The last reducer in a robot's wrist carries a mitre gear on its input. How deep the reducer sits decides how that gear meshes, and machining tolerances add up differently in every wrist.

From the reducer's axis:
- The reducer's seating face is 80 mm across, with a pilot of 62 mm that passes into the housing.
- The housing's floor is flat, in a pocket of 82 mm.
- Six M4 screws on a 71 mm circle clamp the reducer to the floor.
- The gap to be filled is 0.5 mm nominal, and anything from 0.2 to 0.8 mm in practice.
- The joint carries a 16 kg tool at full acceleration, so the spacing must not settle.
- Grease on the inside. One per robot, 200 robots a year, chosen at assembly.

The fitter measures each wrist and picks a thickness, so this is one outline cut from several gauges of shim stock, from 0.2 to 0.8 mm. The nominal one is 0.5 mm. Rolled stock is already even in thickness, which is the only dimension that matters to the mesh.

I choose stainless steel 304. It doesn't creep under the screws as plastic or soft metal would, and it won't rust in store or in the joint.

The ring covers the reducer's whole seating face, 80 mm outside, so the clamping force spreads and the reducer can't tilt. The 62.5 mm bore slips over the pilot without touching it, and the pilot alone does the centring. Six holes of 4.5 mm let the M4 screws through, with about 2 mm of metal left on either side. Laser cutting handles such thin stock without a die and leaves little burr to remove.

The model, in FreeCAD:

```python
"""Twist shim. Under the twist reducer, where it sets the mitre gear; it is cut in thicknesses from 0.2 to 0.8"""

import math
import FreeCAD as App
import Part
from FreeCAD import Vector

CLEAR = {3: 3.4, 4: 4.5, 5: 5.5, 6: 6.6, 8: 9, 10: 11, 12: 13.5, 16: 17.5}
SHIM_T = 0.5
MID = (0, 0)


def sin(degrees):
    return math.sin(math.radians(degrees))


def cos(degrees):
    return math.cos(math.radians(degrees))


def polar(radius, angle, centre=MID):
    return centre[0] + radius * cos(angle), centre[1] + radius * sin(angle)


def ring(pcd, count, first=0, centre=MID):
    return tuple(polar(pcd / 2, first + 360 * k / count, centre) for k in range(count))


CASE_6_D = 80
PILOT_6_D = 62
CASE_6_SCREWS = ring(71, 6, 30)


def disc(radius, centre=MID):
    return Part.makeCylinder(radius, SHIM_T, Vector(centre[0], centre[1], 0))


def twist_shim():
    holes = [disc((PILOT_6_D + 0.5) / 2)]
    holes += [disc(CLEAR[4] / 2, spot) for spot in CASE_6_SCREWS]
    return disc(CASE_6_D / 2).cut(holes)


result = twist_shim()
Part.show(result)
```
